Where each arm of a spraying drone enters the plastic body shell, water must be kept out.

- The arm is a 40 mm tube. It passes through a 42 mm hole in the shell's side.
- The shell's outer face is 165 mm from the drone's centre and leans 1.5° from square to the tube.
- A cover's lower edge passes overhead, 25.7 mm above the tube's axis.
- Outboard, the tube is free up to 180 mm from the centre.
- The seal is slid on the tube before the tube goes into the shell.
- It sees rain, hose water, sunlight and farm chemicals, and slight shaking of the arm.
- 1,800 pieces a year.

The gap to close is 1 mm all round, and it moves a little as the arm shakes. A plain ring outside the hole does it, bedded in sealant against the shell and on the tube. EPDM stands weather and water and stays soft.

The bore is 40 mm, to fit the tube; that gives no squeeze, so it is the sealant in the bore that stops water creeping along the tube. The outside is 50 mm, which laps the shell by 4 mm all round the hole and still passes 0.7 mm under the cover's edge. Length is 8 mm, so it ends near 173 mm, inside the free stretch.

The wall's lean amounts to 1.3 mm across the ring; rubber and sealant take that up, so the ends can be cut square. A constant section means it is cut from an extruded profile, with no mould per piece.

The model, in CadQuery:

```python
"""Arm collar. z = 0 is the end that lies against the shell's outer face; Z points outward."""

import cadquery as cq

COLLAR_D, COLLAR_LENGTH = 50, 8
INNER_D = 40


def ring(outside, inside, length):
    return cq.Workplane("XY").circle(outside / 2).circle(inside / 2).extrude(length)


result = ring(COLLAR_D, INNER_D, COLLAR_LENGTH)
```
